Each end of our chopper's rotor has a fan inside a curved band. Straw must not slip sideways from the chopping space over the band's inboard edge, yet the fan has to breathe through the same side. Design the piece that sits on that edge.

From the rotor axis, with angles counted from the rear over the top, the band's outer face has a corner at radius 352 mm and 34°. The next is at 316 mm and 70°; from there a corner comes every 17.5°, each 3.2 mm further out, up to 192.5°. The band is 3.4 mm thick.

Chopper blades pass 20 mm inboard, out to radius 338. Wings on the end blades reach 8 mm beyond the piece's inboard face, at radii up to 258 mm. Fan scoops turn 20 mm outboard, out to radius 298. Loads are only straw and the odd stone. The same piece should serve both ends: 240 a year.

A flat crescent answers this: 3.42 mm mild steel S235, laser cut, welded to the band's edge and painted with it. Being flat, it turns over to fit the other end.

The outer edge follows the corners of the band's outer face, so the piece covers the band's full thickness and is set flush with it for welding.

The inner edge is a radius of 284 mm. It leaves 26 mm round the blade wings that pass through the opening, and it still overlaps the tips of the scoops by 14 mm, where straw would catch. Everything inside that radius stays open for air.

The crescent is about 30 mm wide near the 70° corner and grows to about 48 mm near 160° as the band moves outward.

The part in FreeCAD (millimetres):

```python
"""Scroll rim."""

from math import cos, radians, sin
import FreeCAD as App
import Part
from FreeCAD import Vector

SHEET = 3.42
SCROLL_START, SCROLL_GROWTH, SCROLL_FROM, SCROLL_STEP, SCROLL_BENDS = 314, 3.2, 70, 17.5, 8
SCROLL_TAIL = (350, 34)
RIM_R, RIM_TIP, RIM_TAIL = 284, [(304, 192.5), (284, 160)], [(284, 62), (324, 32)]


def polar(r, angle):
    return Vector(r * cos(radians(angle)), r * sin(radians(angle)), 0)


def scroll_path(out=0):
    bends = [(SCROLL_START + k * SCROLL_GROWTH, SCROLL_FROM + k * SCROLL_STEP) for k in range(SCROLL_BENDS)]
    return [polar(r + out, angle) for r, angle in [SCROLL_TAIL, *bends]]


edge = scroll_path(SHEET / 2)
outline = [*edge, *[polar(*p) for p in (*RIM_TIP, (0, 0), *RIM_TAIL)]]
blank = Part.Face(Part.makePolygon([*outline, outline[0]])).extrude(Vector(0, 0, SHEET))
rim = blank.cut(Part.makeCylinder(RIM_R, SHEET)).removeSplitter()

result = rim
Part.show(result)
```
